Four of these carry a push-along toy, 120,000 a year in all. Sizes are in mm from the wheel's centre, which lies 10.5 above the floor. The wheel runs in a well with a 12.5 radius arch, 16 wide in the middle and 14.5 at its ends. On each side is a round seat, 3.8 across, closed above and bearing from about 8 out to its blind end at 13.5. The way in is from below, through a 2.1 throat between two sprung pawls. Each pawl can give 0.7 on the way in; afterwards they are locked. A child leaning on the toy puts 37.5 N on each wheel, or up to 150 N on one, and a pull of 90 N must not bring it out. It runs dry on indoor floors and is wiped with a damp cloth.

With open seats on both sides, the axle can be part of the wheel, and one PP injection moulding does the whole job without steel to rust.

Its centre height fixes the diameter at 21 mm. The stubs are 3.5 mm across: they turn freely in the 3.8 mm seats and use exactly the 0.7 mm that each pawl can give. At 37.5 N a stub that bears only at its end sees 18.75 × 5.25 / 4.2 = 23 MPa. At 150 N it must bear near its root, which is to be tested. A cone thickens the root to 4.6 mm.

Over the stubs it measures 26 mm, which leaves 0.5 mm at each blind end for the gate's scar.

The tread is 11.5 mm wide. A solid wheel would cool slowly, so both flanks are cored to a 1.5 mm web with five ribs a side. The mould opens along the axle and parts round the middle of the tread.

The part in FreeCAD (millimetres):

```python
"""Wheel. The axle lies along z, and the mould parts round the middle of the tread."""

import math
import FreeCAD as App
import Part
from FreeCAD import Vector

WALL = 1.5
DRAFT, ROOT_R = 1, 0.4
RIB, RIB_DRAFT = 1.1, 0.5
LEAD_IN = 0.3
WHEEL_D, WHEEL_WIDTH, TREAD_R = 21, 11.5, 0.7
STUB_D, STUB_ROOT_D, STUB_CONE, OVER_STUBS = 3.5, 4.6, 2, 26
WHEEL_RIBS = 5


def tan(degrees):
    return math.tan(math.radians(degrees))


def polar(radius, angle, z):
    return Vector(radius * math.cos(angle), radius * math.sin(angle), z)


def core_outline(inset, z):
    """Outline of the core between two ribs, centred on +x and drawn in by inset."""
    outer, inner = r - WALL - inset, STUB_ROOT_D / 2 + inset
    half_rib = RIB / 2 + inset
    a = math.pi / WHEEL_RIBS - math.asin(half_rib / outer)
    b = math.pi / WHEEL_RIBS - math.asin(half_rib / inner)
    p1, p2 = polar(outer, -a, z), polar(outer, a, z)
    p3, p4 = polar(inner, b, z), polar(inner, -b, z)
    return Part.Wire([
        Part.Arc(p1, Vector(outer, 0, z), p2).toShape(),
        Part.LineSegment(p2, p3).toShape(),
        Part.Arc(p3, Vector(inner, 0, z), p4).toShape(),
        Part.LineSegment(p4, p1).toShape(),
    ])


r, flank = WHEEL_D / 2, WHEEL_WIDTH / 2

# Rounded corner between tread and flank
corner = Vector(r - flank * tan(DRAFT), 0, flank)
setback = TREAD_R / tan((90 + DRAFT) / 2)
centre = corner + Vector(-setback, 0, -TREAD_R)
tread_end, tread_mid, flank_start = [
    centre + Vector(math.cos(math.radians(a)), 0, math.sin(math.radians(a))) * TREAD_R
    for a in (DRAFT, (90 + DRAFT) / 2, 90)
]

# Lead-in at the end of the stub
stub = Vector(STUB_D / 2, 0, flank + STUB_CONE)
tip = Vector(STUB_D / 2 - 0.04, 0, OVER_STUBS / 2)
lead = tip + (stub - tip) * (LEAD_IN / (stub - tip).Length)

outline = Part.makePolygon([
    flank_start,
    Vector(STUB_ROOT_D / 2, 0, flank),
    stub,
    lead,
    tip - Vector(LEAD_IN, 0, 0),
    Vector(0, 0, OVER_STUBS / 2),
    Vector(0, 0, 0),
    Vector(r, 0, 0),
    tread_end,
])
tread_arc = Part.Arc(tread_end, tread_mid, flank_start).toShape()
section = Part.Face(Part.Wire(outline.Edges + [tread_arc]))
wheel = section.revolve(Vector(0, 0, 0), Vector(0, 0, 1), 360)

# The flanks are cored between ribs
floor_z = WALL / 2
core = Part.makeLoft([
    core_outline((flank - floor_z) * tan(RIB_DRAFT), floor_z),
    core_outline(0, flank),
], True, True)
for i in range(WHEEL_RIBS):
    angle = (i + 0.5) * 360 / WHEEL_RIBS
    wheel = wheel.cut(core.rotated(Vector(0, 0, 0), Vector(0, 0, 1), angle))

floor_edges = [e for e in wheel.Edges if all(abs(v.Z - floor_z) < 1e-4 for v in e.Vertexes)]
wheel = wheel.makeFillet(ROOT_R, floor_edges)
wheel = wheel.fuse(wheel.mirror(Vector(0, 0, 0), Vector(0, 0, 1))).removeSplitter()

result = wheel
Part.show(result)
```
